We need a lever that turns freely at a palletizing robot's elbow and joins two levelling links. Datum: elbow axis; x rearward, z up, y along the axis.

- Stub shaft: two 30 x 55 x 17 taper bearings between y 204 and 250, a 40 x 55 x 7 seal before them. Cap seat y 255, four M4 at radius 34. Near the axis the lower arm fills everything up to y 192. Its head has a radius of 71. It leans from 32° back to 80° forward of upright, and the rear link stays parallel to it.
- Link pins: x -206, z 125 and x 213, z 120. The links lie between y 100 and 118. Each pivot: two 17 x 40 x 13.25 bearings, 1.75 circlip between, 25 x 40 x 7 seal; cap seat y 159, three M4 at radius 24.
- Forearm stop: a 40 mm sleeve, y 125 to 225, circles at radius 125, 10° below the forearm's line. Stop it with the forearm 23.5° above level and 93° below.

Stops put 8 kN into the rear link. Dusty, splashed. 300 yearly.

The links run far nearer the robot's middle than the hub can sit, so both arms must swing sideways round the lower arm's head. From the hub's web to the middle of the links that is 103 mm, and 8 kN on this offset twists the rear arm with 0.82 kN m.

I choose ductile iron, sand cast: it takes a stop's blow, and the joggle costs only a cover core in the mould. The arms are 32 mm thick, measured along y, and more on the rear arm's slope. Pockets 12 mm deep lighten the near side only, leaving a 20 mm web, because the twisted arms need their far side solid.

Square to the rear arm's slope, though, 32 mm along y would be only 20 mm of iron, and a 20 mm web only 15. With the lower arm 80° forward the rear link lies almost level, and 8 kN on the 92 mm left there bends the slope flatwise with 0.74 kN m. On the 2.4 cm³ of a pocketed slope that would be some 300 MPa, and common ductile iron yields from 250. So the rear pocket ends at x 113, before the slope, and the slope is thicker on its far side: at its top 60 x 24 mm of solid iron bears about 130 MPa. Towards the link's boss it thins to 20 mm, where the 0.44 kN m that are left make 110 MPa.

The front pocket ends before its slope too, at x -88. That leaves some 0.3 kg more iron in the arm, but both pockets have flat floors and plain cores.

The pockets' draft widens them towards the near side. Leaning the other way, it would leave them 0.5 mm narrower at the mouth than at the floor, and their core would not leave its box.

A tail reaches down to radius 138, past the sleeve's centre at 125, and stops the forearm at 93° down. The front arm's underside stops it at 23.5° up.

The hub is 60 mm long, from y 195 to 255, with 3 mm of air to the lower arm. A 12 mm shoulder between its two seats backs both outer rings. The link bosses are bored right through and grooved for their circlips.

The part in FreeCAD (millimetres):

```python
"""Bell crank."""

import math
import FreeCAD as App
import Part
from FreeCAD import Vector

FRONT_ARM, REAR_ARM = (-206, 125), (213, 120)  # the link pins at the ends of the crank's arms (x, z)
STOCK, DRAFT = 2.5, 1.2  # castings: machining allowance, and draft in degrees
CAST_RIM = 2 * STOCK  # the round on a faced boss is deeper than its stock, so that facing leaves no square edge
LEAD_IN = 0.8  # chamfer at the mouth of every seat
PITCH = {3: 0.5, 4: 0.7, 5: 0.8, 6: 1, 8: 1.25, 10: 1.5, 12: 1.75}
POINT = math.tan(math.radians(20))  # the cone of a 140 degree carbide drill
LINK_Y, LINK_T, LINK_GAP = 100, 18, 3  # the links' near face, their thickness, and the gap to each boss
BOSS_R, BOSS_L = 28, 38
FAR_BOSS = (LINK_Y + LINK_T + LINK_GAP, LINK_Y + LINK_T + LINK_GAP + BOSS_L)  # crank
PIN_BEARING_D = 40
PIN_BEARING_W = 13.25
CLIP_T, CLIP_GROOVE, CLIP_SLOT = 1.75, 42.5, 1.85  # the circlip between their cups, DIN 472
PIN_CONE_FROM = 2
CAP_SCREW_R = 24
CLIP_FROM = PIN_CONE_FROM + PIN_BEARING_W
TAPER_OD = 55
CUP_SEAT = TAPER_OD - 0.04  # P7
TAPER_THROAT = 49
CENTRE = [(0, 0)]


class Round(tuple):
    """A circle (x, y, r) in an outline."""


def polar(r, angle, centre=(0, 0)):
    return centre[0] + r * math.cos(math.radians(angle)), centre[1] + r * math.sin(math.radians(angle))


def ring(r, count, start=None, centre=(0, 0)):
    return [polar(r, (180 / count if start is None else start) + 360 * k / count, centre) for k in range(count)]


def swung(angle, *corners):
    """Corners (x, y) or (x, y, radius), turned about the origin."""
    return [(*polar(y, angle + 90, polar(x, angle)), *rest) for x, y, *rest in corners]


def tangent_arc(start, way, end):
    """An arc that leaves its start in the direction of way."""
    chord = end - start
    half = chord.Length / 2
    chord.normalize()
    middle = start + (way + chord) * (half / (1 + way.dot(chord)))
    return Part.Arc(start, middle, end).toShape()


def outline(*stops, level=0, inset=0):
    """A wire that runs anticlockwise past corners (x, y) or (x, y, radius), and round the outside of circles Round((x, y, r)).

    It lies at z = level. Only an outline without sharp corners may be inset.
    """
    sizes = [s[2] if isinstance(s, Round) else 0 for s in stops]
    runs = []
    for k, stop in enumerate(stops):
        nxt = (k + 1) % len(stops)
        a, b = Vector(stop[0], stop[1], level), Vector(stops[nxt][0], stops[nxt][1], level)
        way = b - a
        lean = math.degrees(math.asin((sizes[k] - sizes[nxt]) / way.Length))
        way.normalize()
        way = App.Rotation(Vector(0, 0, 1), lean).multVec(way)
        right = Vector(way.y, -way.x, 0)
        runs.append([a + right * (sizes[k] - inset), b + right * (sizes[nxt] - inset), way])
    for k, stop in enumerate(stops):
        if len(stop) == 3 and not sizes[k]:
            back = stop[2] * math.tan(runs[k - 1][2].getAngle(runs[k][2]) / 2)
            runs[k - 1][1] = runs[k - 1][1] - runs[k - 1][2] * back
            runs[k][0] = runs[k][0] + runs[k][2] * back
    edges = []
    for (_, last, way), (a, b, _) in zip(runs[-1:] + runs[:-1], runs):
        if (a - last).Length > 1e-6:
            edges.append(tangent_arc(last, way, a))
        edges.append(Part.LineSegment(a, b).toShape())
    return Part.Wire(edges)


def slab(stops, start, end):
    """An outline, drawn in x and z, extruded along y; it narrows by the draft."""
    lean = math.tan(math.radians(DRAFT))
    rims = [outline(*stops, level=-y, inset=lean * (y - start)) for y in (start, end)]
    return Part.makeLoft(rims, True, True).rotated(Vector(0, 0, 0), Vector(1, 0, 0), 90)


def spun(section, at=(0, 0)):
    """A section of (radius, level) corners revolved about an axis along y."""
    solid = Part.Face(outline(*section)).revolve(Vector(0, 0, 0), Vector(0, 1, 0), 360)
    return solid.translated(Vector(at[0], 0, at[1]))


def barrel(r, start, parting, end, at=(0, 0), edge=CAST_RIM):
    """A cast boss along y that is widest at the parting."""
    lean = math.tan(math.radians(DRAFT))
    return spun([(0, start), (r - lean * (parting - start), start, edge), (r, parting), (r - lean * (end - parting), end, edge), (0, end)], at)


def middle_of(edge):
    return (edge.FirstParameter + edge.LastParameter) / 2


def blend_in(casting, shapes, r):
    """Adds shapes to a casting, with a fillet all round where they meet it."""
    joined = casting.fuse(shapes)
    both = casting, Part.makeCompound(shapes)
    seams = []
    for edge in joined.Edges:
        middle = Part.Vertex(edge.valueAt(middle_of(edge)))
        if all(middle.distToShape(shape)[0] < 0.005 for shape in both):
            seams.append(edge)
    return joined.makeFillet(r, seams)


def cutter(kind, size, deep):
    """What one machined feature takes away, with its mouth on y = 0."""
    r, over = size / 2, 0.5
    if kind == "face":
        return Part.makeCylinder(r, deep, Vector(0, 0, 0), Vector(0, 1, 0))
    if kind == "seat":
        return spun([(0, -deep), (r, -deep), (r, -LEAD_IN), (r + LEAD_IN, 0), (0, 0)])
    if kind == "chamfer":
        return spun([(0, -deep), (r, -deep), (r + deep, 0), (0, 0)])
    if kind == "tap":
        core = round(size - PITCH[size] + 0.01, 1) / 2
        drilled = deep + 2.5 * PITCH[size]  # a blind tapped hole is drilled on past its end
        return spun([(0, -drilled - core * POINT), (core, -drilled), (core, -deep), (r, -deep), (r, over), (0, over)])
    return Part.makeCylinder(r, deep, Vector(0, -deep, 0), Vector(0, 1, 0))


def machine(casting, cuts):
    tools = []
    for kind, side, level, at, size, depth in cuts.values():
        tool = cutter(kind, size, depth)
        if side == "-Y":
            tool = tool.rotated(Vector(0, 0, 0), Vector(1, 0, 0), 180)
        tools += [tool.translated(Vector(x, level, z)) for x, z in at]
    return casting.cut(tools).removeSplitter()


def pivot_cuts(name, at, start, stock):
    """A link pivot's boss: one bore right through for both cups and the seal, the circlip's groove, and three screws for the cap."""
    link, cap = FAR_BOSS
    groove_from = CLIP_FROM - (CLIP_SLOT - CLIP_T) / 2
    return {
        f"{name} cap face": ("face", "+Y", cap, [at], 2 * BOSS_R + 4, stock),
        f"{name} cap screws": ("tap", "+Y", cap, ring(CAP_SCREW_R, 3, start, at), 4, 10),
        f"{name} link face": ("face", "-Y", link, [at], 2 * BOSS_R + 4, STOCK + 0.5),
        f"{name} bearing seat": ("seat", "+Y", cap, [at], PIN_BEARING_D - 0.04, BOSS_L + 0.5),  # P7
        f"{name} circlip groove": ("groove", "+Y", cap - groove_from, [at], CLIP_GROOVE, CLIP_SLOT),
        f"{name} far lead-in": ("chamfer", "-Y", link, [at], PIN_BEARING_D - 0.04, LEAD_IN),
    }


ELBOW_STOP_R, ELBOW_STOP_ANGLE, ELBOW_BUFFER = 125, 190, (40, 100)
CRANK_HUB_R, CRANK_HUB_Y, CRANK_T, CRANK_WEB, CRANK_EDGE, CRANK_CAP_SCREW_R = 41, (195, 255), 32, 20, 2.5, 34
CRANK_MID_Y, CRANK_END_Y = CRANK_HUB_Y[0] + 1 + CRANK_T / 2, sum(FAR_BOSS) / 2
CRANK_JOGGLE = (-178, -100, 128, 186)  # x at which the arms swing round the lower arm's head to the links
CRANK_BACKING = (0, 0, 10, -2.1)  # moves these bends on the far side, so that the rear arm's slope is 24 thick where it is bent most
CRANK_CUPS = (CRANK_HUB_Y[0] + 26, CRANK_HUB_Y[1] - 22)
TAIL_R, TAIL_DOWN = 138, 93  # the tail stops the forearm so many degrees under level
TAIL_ANGLE = ELBOW_STOP_ANGLE + TAIL_DOWN + math.degrees(math.asin(ELBOW_BUFFER[0] / 2 / ELBOW_STOP_R))  # of its face
CRANK_TAIL = swung(TAIL_ANGLE, (48, 0, 12), (TAIL_R, 0, 5), (TAIL_R, 20, 8), (33, 44, 15))
CRANK_OUTLINE = [Round((0, 0, CRANK_HUB_R - 1)), *CRANK_TAIL, (126, 55, 250), Round((*REAR_ARM, BOSS_R - 1)), (5, 82, 420), Round((*FRONT_ARM, BOSS_R - 1)), (-112, 48, 250)]
CRANK_POCKETS = [[(12, 49, 8), (53, 20, 8), (113, 60, 11), (113, 106, 9), (80, 97, 200), (12, 89, 12)],  # their mouths; both end before the slopes, which stay solid
                 [(-11, 49, 8), (-11, 90, 12), (-88, 102, 9), (-88, 46, 11), (-52, 21, 8)]]
CRANK_CUTS = {  # kind, side, level, places, size, depth
    "hub far face": ("face", "+Y", CRANK_HUB_Y[1], CENTRE, 2 * CRANK_HUB_R + 4, STOCK + 0.5),
    "far cup seat": ("seat", "+Y", CRANK_HUB_Y[1], CENTRE, CUP_SEAT, CRANK_HUB_Y[1] - CRANK_CUPS[1]),
    "hub throat": ("pocket", "+Y", CRANK_CUPS[1], CENTRE, TAPER_THROAT, CRANK_CUPS[1] - CRANK_CUPS[0] + 0.5),
    "hub cap screws": ("tap", "+Y", CRANK_HUB_Y[1], ring(CRANK_CAP_SCREW_R, 4), 4, 10),
    **pivot_cuts("front", FRONT_ARM, 90, 14),
    **pivot_cuts("rear", REAR_ARM, 90, 14),
    "hub near face": ("face", "-Y", CRANK_HUB_Y[0], CENTRE, 2 * CRANK_HUB_R + 4, STOCK + 0.5),
    "near cup seat": ("seat", "-Y", CRANK_HUB_Y[0], CENTRE, CUP_SEAT, CRANK_CUPS[0] - CRANK_HUB_Y[0]),
}


def crank_band(near, far, blend=30):
    """What lies between two offsets from the crank's joggled middle plane, seen from above."""
    def line(off):
        levels = (CRANK_END_Y, CRANK_MID_Y, CRANK_MID_Y, CRANK_END_Y)
        shift = 0.25 * max(off, -CRANK_T)
        return [(-280, CRANK_END_Y + off), *[(x + math.copysign(shift, x) + more * (off > 0), y + off, blend) for x, more, y in zip(CRANK_JOGGLE, CRANK_BACKING, levels)], (280, CRANK_END_Y + off)]
    return Part.Face(outline(*line(near), *line(far)[::-1], level=-180)).extrude(Vector(0, 0, 370))


def crank_rims(solid):
    """The edges that run round the joggled faces."""
    rims = []
    for edge in solid.Edges:
        way = edge.tangentAt(middle_of(edge))
        if abs(way.y) < 0.99 and abs(way.z) < 0.99999:
            rims.append(edge)
    return rims


def crank_pocket(stops):
    """On the near side only, and widest there: the joggle twists the arms, and needs their far side solid"""
    near = CRANK_MID_Y - CRANK_T / 2
    floor = near + CRANK_T - CRANK_WEB
    pocket = slab(stops, near - 0.5, floor)
    return pocket.makeFillet(2, [e for e in pocket.Edges if e.CenterOfMass.y > floor - 0.01])


def cast_crank():
    crank = slab(CRANK_OUTLINE, FAR_BOSS[0], CRANK_HUB_Y[1])
    crank = crank.common(crank_band(-CRANK_T / 2, CRANK_T / 2))
    crank = crank.makeFillet(CRANK_EDGE, crank_rims(crank))
    crank = crank.cut([crank_pocket(stops) for stops in CRANK_POCKETS])
    crank = blend_in(crank, [barrel(CRANK_HUB_R + 0.5, CRANK_HUB_Y[0] - STOCK, CRANK_MID_Y, CRANK_HUB_Y[1] + STOCK)], 4)
    return blend_in(crank, [barrel(BOSS_R + 0.5, FAR_BOSS[0] - STOCK, CRANK_END_Y, FAR_BOSS[1] + STOCK, at) for at in (FRONT_ARM, REAR_ARM)], 4)


def make_crank():
    return machine(cast_crank(), CRANK_CUTS)


result = make_crank()
Part.show(result)
```
